This is the upright of a hand-worked knee milling machine; 300 a year stand unbolted on workshop floors among chips and coolant. Measured in mm from the floor (z), the middle (x) and the face of the knee's ways (y), it guides a knee 447 high, its top at z 682 to 1,038, by a 60 degree dovetail 294 wide and 30 deep; takes the turret's 276 spigot at y 228, z 1,334, clamped 30 below; carries the lifting screw's pedestal, 168 across, at y -210, z 158, where the screw dips to z 73 and must stay dry; and holds cabinet (y 515), coolant pump (y 546) and the brackets for the pendant's arm and a readout's (x ±172). It bears 650 kg, or 6,380 N, on the pedestal and 1,500 N at a cutter 544 before the ways, stores 30 litres, weighs under 550 kg, and must not tip with 425 kg (the table's 175 and a load of 250) hung 457 left of centre against 930 kg.

The column has to guide the knee, hold up the turret, store coolant and stand by itself. One sand casting in grey iron GJL-300 gives shaft, ways, sump and chip pan without long welds to relieve, and at 300 a year its pattern pays. Solid, the shaft alone would weigh about 0.37 x 0.41 x 1.16 m x 7,200 = 1,270 kg, so it is cored to walls of about 14 mm, with four ring ribs 11 thick. The base is 600 wide. The 425 kg then hang 0.157 m past its edge and pull 67 kg m, against 930 x 0.30 = 279. The sump has about 0.48 m2 of floor, so 80 mm of depth holds 38 litres. A ring of wall inside it keeps the lifting screw's well dry; the well's floor lies at z 24, 49 below the screw's lowest point. The ways are hardened and ground, as the knee slides on them among chips.

The part in CadQuery (millimetres):

```python
"""Column."""

import math
import cadquery as cq

X, Y, Z = cq.Vector(1, 0, 0), cq.Vector(0, 1, 0), cq.Vector(0, 0, 1)
BASE_W, BASE_FRONT, BASE_BACK, BASE_H, PAN_Z = 600, -415, 550, 178, 148
COLUMN_TOP = 1334
KNEE_TOP = 872
TURRET_Y = 228
Z_RANGE = (-190, 166)
DRAFT, STOCK = 1.5, 4  # of sand castings: degrees, and stock for machining
LEAN = math.tan(math.radians(DRAFT))
EDGE = 0.5  # the chamfer that breaks a machined edge


def facing(at, way):
    """A place whose z points along way."""
    return cq.Plane(origin=at, normal=way)


def outline(axis, w, points):
    """A closed wire, square to the axis at w, through corners (u, v) or (u, v, radius)."""
    plane, origin = {"X": ("YZ", (w, 0, 0)), "Y": ("XZ", (0, w, 0)), "Z": ("XY", (0, 0, w))}[axis]
    sketch = cq.Workplane(plane, origin=origin)
    spots = [cq.Vector(p[0], p[1]) for p in points]
    for i, corner in enumerate(spots):
        radius = points[i][2] if len(points[i]) > 2 else 0
        back = (spots[i - 1] - corner).normalized()
        ahead = (spots[(i + 1) % len(spots)] - corner).normalized()
        half = back.getAngle(ahead) / 2
        start = corner + back * (radius / math.tan(half))
        sketch = sketch.lineTo(start.x, start.y) if i else sketch.moveTo(start.x, start.y)
        if radius:
            middle = corner + (back + ahead).normalized() * (radius / math.sin(half) - radius)
            end = corner + ahead * (radius / math.tan(half))
            sketch = sketch.threePointArc((middle.x, middle.y), (end.x, end.y))
    return sketch.close()


def corners(u0, u1, v0, v1, r=0):
    return [(u0, v0, r), (u1, v0, r), (u1, v1, r), (u0, v1, r)]


def both_sides(half):
    """A whole outline from its half at u > 0."""
    return half + [(-p[0], *p[1:]) for p in reversed(half)]


def prism(axis, points, start, end):
    return outline(axis, start, points).extrude(start - end if axis == "Y" else end - start)


def drafted(points, parting, end):
    """A prism along X that has this outline at the parting, and draft away from it."""
    body = outline("X", parting, points).extrude(abs(end - parting), taper=DRAFT)
    return body if end > parting else body.mirror("YZ", (parting, 0, 0))


def crowned(half, v0, v1, r0, r1):
    """An outline whose sides at v0 and v1 have draft from a parting at u = 0."""
    return [(0, v0), (half, v0 + LEAN * half, r0), (half, v1 - LEAN * half, r1), (0, v1), (-half, v1 - LEAN * half, r1), (-half, v0 + LEAN * half, r0)]


def block(x0, x1, y0, y1, z0, z1):
    return cq.Workplane("XY", origin=(x0, y0, z0)).box(x1 - x0, y1 - y0, z1 - z0, centered=False)


def rod(d, start, end, at=(0, 0)):
    """A cylinder along Z."""
    return cq.Workplane("XY", origin=(at[0], at[1], start)).circle(d / 2).extrude(end - start)


def rods(places, d, start, end):
    """A cylinder along the z of each place."""
    return cq.Workplane("XY").newObject(
        [cq.Solid.makeCylinder(d / 2, end - start, p.origin + p.zDir * start, p.zDir) for p in places])


def edge_break(axis, u, v, du, dv, start, end):
    """What a chamfer cutter sweeps along the edge at (u, v), as the sizes of a prism; du and dv are 1 or -1, out of the metal."""
    return axis, [(u - du * (EDGE + 1), v + dv), (u + du, v + dv), (u + du, v - dv * (EDGE + 1))], start, end


def lofted(rows, ruled=False):
    """A loft through rows of (height, outline)."""
    return cq.Workplane(obj=cq.Solid.makeLoft([outline("Z", z, points).val() for z, points in rows], ruled))


PITCH = {3: 0.5, 4: 0.7, 5: 0.8, 6: 1, 8: 1.25, 10: 1.5, 12: 1.75, 16: 2, 20: 2.5}


def tapped(screws):
    """Tapped holes, with the core hole beyond the thread, for a list of like screws (d, length, places).
    Each place is the middle of the face under a head."""
    holes = []
    for d, length, places in screws:
        pitch = PITCH[d]
        thread_end = -length - 1.5 * pitch
        for place in places:
            core = rods([place], d - pitch, -length - 4 * pitch, thread_end)
            holes.append(rods([place], d, thread_end, 1).union(core).val())
    return cq.Workplane("XY").newObject(holes)


SLOPE = 1 / math.tan(math.radians(60))
WAY_HALF, WAY_DEPTH = 147, 30


def tongue(start, end, root=0):
    """The solid half of a 60 degree dovetail, from start to end along Z."""
    foot, lip = WAY_DEPTH + root, WAY_HALF - 2 * SLOPE
    half = [(lip - EDGE, 0), (lip, EDGE), (lip, 2), (WAY_HALF - SLOPE * foot, foot)]
    return prism("Z", both_sides(half), start, end)


COLUMN_FOOT = [(PAN_Z - 2, 272, -8, 541, 62), (174, 250, 26, 540, 55), (220, 225, 48, 536, 48), (295, 207, 58, 528, 42)]
COLUMN_SHAFT = [COLUMN_FOOT[-1], (480, 196, 60, 510, 40), (1017, 179, 60, 451, 45), (COLUMN_TOP, 169, 60, 400, 48)]
COLUMN_WALL, COLUMN_DECK, COLUMN_MOUTH = 14, 30, 276
COLUMN_HOLLOW = [(PAN_Z - 20, 244, 34, 536, 55), (174, 244, 34, 536, 55), (220, 220, 52, 534, 48), (295, 205, 60, 527, 42), *COLUMN_SHAFT[1:3],
                 (COLUMN_TOP - COLUMN_DECK, 170, 60, 405, 48)]
RIB_T, RIB_H, COLUMN_RIBS = 11, 20, (330, 510, 920, 1120)
BASE_R, BASE_DRAFT, BASE_RIM, BASE_NOTCH = 40, 5, 20, 12
SUMP_Z = (BASE_NOTCH + 12, PAN_Z - 14)
ANCHORS = [(s * 254, y) for s in (-1, 1) for y in (BASE_FRONT + 41, BASE_BACK - 41)]
WAYS_Z, WAYS_CHANNEL = (280, 1173), corners(-83, 83, -20, 14, 6)
COLUMN_BREAKS = [sizes for s, end in ((-1, BASE_FRONT), (1, BASE_BACK)) for sizes in (  # the inner edges of the ways, and the feet
    edge_break("Z", s * WAYS_CHANNEL[1][0], 0, -s, -1, *WAYS_Z), edge_break("Y", s * BASE_W / 2, 0, s, -1, BASE_FRONT, BASE_BACK),
    edge_break("X", end, 0, s, -1, -BASE_W / 2, BASE_W / 2))]
STRAINERS = [facing((s * 150, -75, PAN_Z), Z) for s in (-1, 1)]
HATCH_X, HATCH_Y, HATCH_Z = -199, 260, 720
HATCH_W, HATCH_H = 240, 350
LIFT_Y = -210
PEDESTAL_Z = 158
STRAINER_REACH = 59 * math.cos(math.radians(45))
STRAINER_SCREWS = (6, PAN_Z - SUMP_Z[1] + 2, [  # through the pan
    facing((s * 150 + k * STRAINER_REACH, -75 - k * STRAINER_REACH, PAN_Z + 1.5), Z) for s in (-1, 1) for k in (-1, 1)])
HATCH_SCREWS = (6, 12, [facing((HATCH_X - 2, HATCH_Y + u * (HATCH_W / 2 - 13), HATCH_Z + v * (HATCH_H / 2 - 13)), -X) for u in (-1, 1) for v in (-1, 1)])
PEDESTAL_SCREWS = (10, 40, [facing((s * 70, LIFT_Y, PEDESTAL_Z + 26), Z) for s in (-1, 1)])
KNEE_STOP_SCREW = (10, 20, [facing((0, 14, KNEE_TOP + Z_RANGE[1]), -Y)])


def column_rows(rows, wall=0):
    """The mould parts at x = 0, so the back has draft; a core forms the front."""
    return [(z, [(wall - w, front + wall, r - wall), (w - wall, front + wall, r - wall), *crowned(w - wall, front, back - wall + 2, 0, r - wall)[2:5]])
            for z, w, front, back, r in rows]


def base_outline(inset):
    return corners(inset - BASE_W / 2, BASE_W / 2 - inset, BASE_FRONT + inset, BASE_BACK - inset, BASE_R - inset)


def pan_side(rim, pad=72):
    """Half the outline inside the base's rim, going round the anchors' pads."""
    return [(BASE_W / 2 - pad, BASE_FRONT + rim, 12), (BASE_W / 2 - pad, BASE_FRONT + pad, 30), (BASE_W / 2 - rim, BASE_FRONT + pad, 12),
            (BASE_W / 2 - rim, BASE_BACK - pad, 12), (BASE_W / 2 - pad, BASE_BACK - pad, 30), (BASE_W / 2 - pad, BASE_BACK - rim, 12)]


def pump_outline(land, r):
    return corners(-PUMP_OPENING_W / 2 - land, PUMP_OPENING_W / 2 + land, PUMP_SILL - land, PUMP_SILL + PUMP_OPENING_H + land, r)


def hatch_outline(inset, r):
    y, z = HATCH_Y, HATCH_Z
    return corners(y + inset - HATCH_W / 2, y + HATCH_W / 2 - inset, z + inset - HATCH_H / 2, z + HATCH_H / 2 - inset, r)


def column_core():
    """The coolant sump and the shaft's hollow."""
    (floor, roof), ribs = SUMP_Z, (LIFT_Y, 20)
    core = prism("Z", both_sides([corner[:2] for corner in pan_side(BASE_DRAFT + 12)]), floor, roof)
    for y in ribs:
        core = core.cut(block(-BASE_W / 2, BASE_W / 2, y - RIB_T / 2, y + RIB_T / 2, floor - 1, roof + 1))
    core = core.cut(rod(2 * 88, floor - 1, roof + 1, (0, LIFT_Y)))
    core = core.edges("|Z").fillet(20)
    core = core.edges("not |Z").fillet(5)
    for y in ribs:  # windows for the coolant
        for s in (-1, 1):
            core = core.union(prism("Y", corners(s * 115, s * 245, floor + 8, roof - 30, 25), y - RIB_T, y + RIB_T))
    core = (
        core.union(rods(STRAINERS, 88, -20, 0))
        .union(prism("Z", corners(-110, 110, WAY_DEPTH + 2, 90, 14), WAYS_Z[0] + 25, WAYS_Z[1] - 15))
        .union(lofted(column_rows(COLUMN_HOLLOW, COLUMN_WALL), ruled=True))
    )
    for z in COLUMN_RIBS:  # ring ribs
        core = core.cut(block(-BASE_W / 2, BASE_W / 2, TURRET_Y - BASE_BACK, TURRET_Y + BASE_BACK, z - RIB_T / 2, z + RIB_T / 2))
    return (
        core.union(lofted(column_rows(COLUMN_HOLLOW[3:], COLUMN_WALL + RIB_H), ruled=True))
        .union(rod(COLUMN_MOUTH - 2 * STOCK, COLUMN_TOP - COLUMN_DECK - 1, COLUMN_TOP + STOCK, (0, TURRET_Y)))
        .union(prism("X", hatch_outline(25, 25), HATCH_X - STOCK, -150))
        .union(prism("Y", pump_outline(0, 12), PUMP_Y, PUMP_FACE + STOCK))
    )


def well_core():
    """The elevating screw's dry well, walled off from the sump."""
    profile = [(0, SUMP_Z[0]), (74, SUMP_Z[0], 5), (74, 126), (50, 140), (50, PEDESTAL_Z + STOCK), (0, PEDESTAL_Z + STOCK)]
    return outline("Y", LIFT_Y, profile).revolve(360, (0, 0), (0, 1))


def column_casting():
    neck = WAY_HALF - SLOPE * (WAY_DEPTH + 2)
    # base: a chip pan with a pad at each anchor
    casting = (
        lofted([(-STOCK, base_outline(0)), (BASE_H, base_outline(BASE_DRAFT))], ruled=True)
        .edges(">Z").fillet(6)
        .cut(prism("Z", both_sides(pan_side(BASE_DRAFT + BASE_RIM)[:4]), PAN_Z, BASE_H))
        .cut(block(-145, 145, BASE_FRONT, BASE_BACK, -STOCK, BASE_NOTCH))
        .cut(block(-BASE_W / 2, BASE_W / 2, -150, 340, -STOCK, BASE_NOTCH))
        .union(rod(176, PAN_Z, PEDESTAL_Z + STOCK, (0, LIFT_Y)))
    )
    # shaft, ways and pads
    casting = (
        casting.union(lofted(column_rows(COLUMN_FOOT)))
        .union(lofted(column_rows([*COLUMN_SHAFT[:-1], (COLUMN_TOP + STOCK, *COLUMN_SHAFT[-1][1:])])))
        .union(prism("Z", both_sides([(WAY_HALF + STOCK, -STOCK), (WAY_HALF + STOCK, 2), (neck + STOCK, WAY_DEPTH + 2)]), *WAYS_Z))
        .cut(prism("Z", [(x - math.copysign(STOCK, x), y - STOCK, r) for x, y, r in WAYS_CHANNEL], *WAYS_Z))
        .union(prism("X", [(WAY_DEPTH + 2, WAYS_Z[0]), (72, WAYS_Z[0] - 10), (72, WAYS_Z[1] + 22), (WAY_DEPTH + 2, WAYS_Z[1])], -neck, neck))
        .union(drafted(hatch_outline(-1, 16), HATCH_X + 25, HATCH_X - STOCK))
    )
    for s in (-1, 1):
        arm_pad = corners(ARM_Y - 29.5, ARM_Y + 31, COLUMN_TOP - 56, COLUMN_TOP + STOCK)
        casting = casting.union(drafted(arm_pad, s * 125, s * (ARM_PAD_X + STOCK)))
    valve_boss = cq.Solid.makeCone(19, 17, 18 + STOCK, COOLANT_VALVE.origin - COOLANT_VALVE.zDir * 18, COOLANT_VALVE.zDir)
    return (
        casting.union(rods([*CABINET_SCREWS[2], COLUMN_EARTH], 32, -72, STOCK - SHEET))
        .union(prism("Y", pump_outline(PUMP_LAND + 1, 12), PUMP_FACE - 41, PUMP_FACE + STOCK))
        .union(cq.Workplane(obj=valve_boss))
        .cut(column_core())
        .cut(well_core())
        .union(rods(KNEE_STOP_SCREW[2], 30, -32, -1))
    )


def column_taps():
    return [STRAINER_SCREWS, HATCH_SCREWS, PEDESTAL_SCREWS, KNEE_STOP_SCREW, ARM_BRACKET_SCREWS, CABINET_SCREWS, COLUMN_STUD, PUMP_COVER_SCREWS, ZERO_SCREWS]


def column_pads():
    """The room that the cutter sweeps over each pad."""
    back, (x, y, z) = CABINET_Y - CABINET_W / 2, COOLANT_VALVE.origin.toTuple()
    return {"pedestal": (-95, 95, LIFT_Y - 95, LIFT_Y + 95, PEDESTAL_Z, PEDESTAL_Z + 10),
            "hatch": (HATCH_X - 10, HATCH_X, 130, 390, 535, 905),
            "cabinet": (-20, 150, back, back + 10, 485, 955),
            "pump": (-120, 120, PUMP_FACE, PUMP_FACE + 10, 185, 460),
            "valve": (x - 10, x, y - 25, y + 25, z - 25, z + 25),
            "right arm": (ARM_PAD_X, ARM_PAD_X + 10, ARM_Y - 35, ARM_Y + 35, COLUMN_TOP - 60, COLUMN_TOP + 10),
            "left arm": (-ARM_PAD_X - 10, -ARM_PAD_X, ARM_Y - 35, ARM_Y + 35, COLUMN_TOP - 60, COLUMN_TOP + 10)}


CORE_PLUG = facing((35, 60, 1250), -Y)
PIPE_D = 16.66
PUMP_FACE, PUMP_SILL, PUMP_OPENING_W, PUMP_OPENING_H, PUMP_LAND = 546, 212, 180, 220, 22
PUMP_COVER_T = 3
VALVE_BOSS = 26
PUMP_Y = 444
COOLANT_VALVE = facing((-184, 140, 1200), -X)
PUMP_COVER_SCREWS = (6, 16, [facing((s * (PUMP_OPENING_W + PUMP_LAND) / 2, PUMP_FACE + PUMP_COVER_T, PUMP_SILL + z), Y)
                             for s in (-1, 1) for z in (0, PUMP_OPENING_H)])
SCALE_T = 0.8
ZERO_PLATE_H = 14
ZERO_SCREWS = (3, 6, [facing((s * 7.5, COLUMN_SHAFT[-1][2] - SCALE_T, COLUMN_TOP - ZERO_PLATE_H / 2), -Y) for s in (-1, 1)])
SHEET = 1.5
ARM_PAD_X = 172
ARM_Y = 90
ARM_Z = 1368
ARM_BRACKET_SCREWS = (8, 25, [facing((side * (ARM_PAD_X + 12), ARM_Y + s * 18, ARM_Z - 62), X * side)
                              for side in (1, -1) for s in (-1, 1)])  # the left one is for a readout's arm
CABINET_W = 276
CABINET_X, CABINET_Y, CABINET_Z = -35, 653, 720
COLUMN_EARTH = facing((CABINET_X + 100, CABINET_Y + SHEET - CABINET_W / 2, CABINET_Z - 140), Y)
CABINET_SCREWS = (8, 16, [facing((CABINET_X + x, CABINET_Y + SHEET - CABINET_W / 2, CABINET_Z + z), Y) for z in (-205, 205) for x in (50, 150)])
COLUMN_STUD = (5, 25, [facing(COLUMN_EARTH.origin + Y * 13, Y)])

column = column_casting().intersect(block(-BASE_W, BASE_W, BASE_FRONT - 1, BASE_BACK + 1, 0, COLUMN_TOP))
for pad in column_pads().values():
    column = column.cut(block(*pad))
column = (
    column.cut(block(-160, 160, -10, WAY_DEPTH + 2, *WAYS_Z))
    .union(tongue(*WAYS_Z, root=2))
    .cut(prism("Z", WAYS_CHANNEL, *WAYS_Z))
)
for sizes in COLUMN_BREAKS:
    column = column.cut(prism(*sizes))
column = (
    column.cut(rod(COLUMN_MOUTH, COLUMN_TOP - COLUMN_DECK - 1, COLUMN_TOP, (0, TURRET_Y)))
    .cut(rods([facing((x, y, 0), Z) for x, y in ANCHORS], 20, 0, BASE_H + 12))
    .cut(rods([CORE_PLUG], 26, -25, 1))
    .cut(rods([COOLANT_VALVE], PIPE_D, -VALVE_BOSS, 1))
    .cut(tapped(column_taps()))
)

result = column
```
